This plate closes a delivery robot's base over battery and electronics and ties its side frames. Datum: robot centre, nose toward -y, mm.

- Frames below: M8 nuts at (±160, ±90); 5 mm dowels at (160, 140) and (-160, -140). Screw heads stand up at (±133, -29), 14 wide, and (±133, 15 and 57), 10.5 wide.
- Deck spacers with 12 mm spigots, 2.5 long, at (±170, ±267.5), up to 0.8 kN each, backed by the frames. An M8 screw passes through each spacer and this plate into a nut on the frame.
- Cover above: M4 screws at (±177, 0), (±80, ±295); flat inside 374 x 664, ends bowed to about R426 on either side of a flat 90 wide, corners about R71. Its key switch comes down at x -87, reaching in to y 311.
- Battery 160 x 300 lifts out by hand; its lid takes M5 screws at (±99, ±120).
- Lidar, 56 diameter, at (0, -268), in a rubber seal for a 62 hole; bracket screws M4 at (±48, -288 and -248).
- Cable grommets for 32 holes at (0, ±213).

Spills must drain at x ±160, over the wheels, through slots in the frames, 8 wide in x and 40 long in y, centred on y 0. 500 a year.

The plate is flat and has many openings, so it is laser-cut from 5 mm S235, with threads and dowel holes finished in a jig. Five millimetres gives the M5 lid screws one diameter of thread without nuts, and takes the 2.5 mm spigots. The spacers press straight through into the frames, so the plate isn't bent by the load.

The outline is 372 x 632 with 62 mm corners, which clears the cover all round. The battery window is 170 x 310, 5 mm larger than the pack on every side. Bays 110 wide run 23 mm beyond it at both ends for the fingers. The laser leaves sharp edges, which can cut a hand that lifts the battery, so window and bays are chamfered by 0.5 mm all round, above and below. The four corners where the bays meet the window jut out beside the fingers, and are rounded to 3 mm. Holes of 16 and 12 mm clear the screw heads on the frames, so the plate lies flat.

A notch 36 wide and 12 deep lets the key switch pass as the cover comes down. Two slots, 8 x 40, drain spills into the wheel wells; the notch stays open, but lies under the closed part of the cover, and the other large openings are closed by lid, grommets and seal.

The part in CadQuery (millimetres):

```python
"""Top plate. Closed over the electronics, which give their heat to the trays they stand on and to the air from below."""

import cadquery as cq

CLEAR = {2: 2.4, 3: 3.4, 4: 4.5, 5: 5.5, 6: 6.6, 8: 9}  # clearance holes by thread
CROWN_SCREWS = [(-177, 0), (177, 0), (-80, -295), (80, -295), (-80, 295), (80, 295)]
KEY_X = -90
ROOF, KEY_NOTCH = (372, 632, 62), (36, 24, 6)  # the key switch passes the notch as the crown, the cover above, comes down
ROOF_T = 5
TOP_SCREW, TOP_DOWEL = (160, 90), (160, 140)
DRAIN, DRAIN_X = (40, 8), 160  # what is spilt on the top plate runs off into the wheel wells
GROMMET_Y = 213
GROMMET_D = 32
LIDAR_SEAL_D = 62
CASTER_X = 133
ARM_X = CASTER_X
DOWEL_SEAT = 5.05
BUMP_Y = -29
DAMPER_Y = 36
MOUNT_SCREWS = 42
BATTERY_WINDOW, FINGER_BAYS = (170, 310, 6), (110, 356, 10)
HAND_CHAMFER, HAND_CORNER = 0.5, 3  # on the edges of window and bays, and the radius where they meet, to spare the hands
LID_SCREW = (99, 120)
LIDAR_Y = -268
CRADLE_SCREWS = (96, 40)
SPACER_AT = (170, 267.5)
SPIGOT_SEAT = 12.2


def corners(x, y):
    """The four points at plus and minus x and y."""
    return [(sx * x, sy * y) for sy in (-1, 1) for sx in (1, -1)]


def pattern(pitches):
    return corners(pitches[0] / 2, pitches[1] / 2)


def rounded_plate(x, y, radius):
    """A plate of the roof's thickness with rounded corners."""
    return cq.Workplane("XY").box(x, y, ROOF_T, centered=(True, True, False)).edges("|Z").fillet(radius)


def within(x, y):
    """Selects what has its centre inside plus and minus x and y."""
    return cq.selectors.BoxSelector((-x, -y, -1), (x, y, ROOF_T + 1))


CRADLE_HOLES = [(x, LIDAR_Y + y) for x, y in pattern(CRADLE_SCREWS)]
BUMP_STOPS = [(s * ARM_X, BUMP_Y) for s in (1, -1)]
MOUNT_HOLES = [(s * ARM_X, DAMPER_Y + t * MOUNT_SCREWS / 2) for s in (1, -1) for t in (1, -1)]
TOP_DOWELS = [(s * TOP_DOWEL[0], s * TOP_DOWEL[1]) for s in (1, -1)]
ROOF_THREADS = {4: CROWN_SCREWS + CRADLE_HOLES, 5: corners(*LID_SCREW)}

plate = rounded_plate(*ROOF)
for opening in (BATTERY_WINDOW, FINGER_BAYS):
    plate = plate.cut(rounded_plate(*opening))
plate = plate.edges("|Z").edges(within(FINGER_BAYS[0] / 2 + 1, BATTERY_WINDOW[1] / 2 + 1)).fillet(HAND_CORNER)
# of window and bays, above and below
plate = plate.faces("|Z").edges(within(BATTERY_WINDOW[0] / 2 + 1, FINGER_BAYS[1] / 2 + 1)).chamfer(HAND_CHAMFER)
plate = plate.cut(rounded_plate(*KEY_NOTCH).translate((KEY_X, ROOF[1] / 2, 0)))

holes = {**ROOF_THREADS, CLEAR[8]: corners(*TOP_SCREW), SPIGOT_SEAT: corners(*SPACER_AT), DOWEL_SEAT: TOP_DOWELS,
         16: BUMP_STOPS, 12: MOUNT_HOLES,  # clear the heads of the screws in the side frames
         GROMMET_D: [(0, -GROMMET_Y), (0, GROMMET_Y)], LIDAR_SEAL_D: [(0, LIDAR_Y)]}
for d, points in holes.items():
    plate = plate.faces(">Z").workplane(origin=(0, 0, 0)).pushPoints(points).hole(d)
plate = (
    plate.faces(">Z").workplane(origin=(0, 0, 0))
    .pushPoints([(-DRAIN_X, 0), (DRAIN_X, 0)])
    .slot2D(*DRAIN, angle=90)
    .cutThruAll()
)

result = plate
```
